Under the gripping head of a palletiser hangs a plastic sheet that goes down between two rows of boxes. Two identical pieces hold it from the head's central beam.

Take the beam's underside as datum, with its middle line and the head's centre:
- The beam is steel tube, 60 mm wide.
- The sheet is 5 mm thick and hangs exactly on the middle line. Its top edge is 85 mm down, and it is 380 mm wide there.
- The tallest boxes come up to 175 mm below the beam.
- Along the beam, each side is free from 65 to 205 mm from the head's centre.
- A part layer can push the sheet's lower edge, 530 mm down, aside with an estimated 120 N in all.
- Operators take the sheet off for some box patterns, from one side only.

Sixty pieces a year. The assembly is zinc plated after welding.

Each strap is a length of 100 × 8 mm S235 flat bar, sawn to 160 mm and welded under the beam. That stops 15 mm above the tallest box. The bar's face is set 2.5 mm off the beam's middle line, so the 5 mm sheet hangs on it.

At 100 mm wide the strap fits the free length of 140 mm with room for weld at both sides, and the pair stays behind the sheet's 380 mm top.

The side push gives 120 N × 530 mm = 64 N m, or 32 N m for each strap. With 100 × 8² / 6 = 1,067 mm³, that is 30 MPa at the weld.

Four M6 holes are tapped through the bar, 70 mm apart across and 40 mm apart in height. The operator works from the sheet's side and needs no spanner behind. Eight millimetres of thread is more than one diameter.

The part in build123d (millimetres):

```python
"""Blade strap, as it hangs: the beam's underside is z = 2500, the face that takes the sheet is y = 0 (2.5 off the beam's middle line), and x = 0 is the strap's own middle, 135 from the head's centre."""

from build123d import *

Y = Vector(0, 1, 0)
CROSS = (60, 80)
CROSS_Z = 2460
CROSS_TOP = CROSS_Z + CROSS[1] / 2
JAW = (1200, 380)
JAW_Z = 1960
STRAP = (100, 8)
STRAP_Z = JAW_Z + JAW[1]
BLADE_SCREWS = [(x, 0, STRAP_Z + z) for x in (-35, 35) for z in (18, 58)]


def facing(at, way, across=None):
    """A place at a point, with its z along way."""
    return Plane(origin=at, z_dir=way, x_dir=across).location


def holes(points, way, d, depth):
    """Holes from each point, against way."""
    with Locations(*[facing(p, way) for p in points]):
        Cylinder(d / 2, depth, align=(Align.CENTER, Align.CENTER, Align.MAX), mode=Mode.SUBTRACT)


def block(x, y, z, mode=Mode.ADD):
    """A block between the limits x, y and z."""
    with Locations((sum(x) / 2, sum(y) / 2, sum(z) / 2)):
        Box(abs(x[1] - x[0]), abs(y[1] - y[0]), abs(z[1] - z[0]), mode=mode)


def either(size):
    return (-size / 2, size / 2)


wide, t = STRAP
with BuildPart() as part:
    block(either(wide), (0, t), (STRAP_Z, CROSS_TOP))
    holes(BLADE_SCREWS, -Y, 6, t)

result = part.part
```
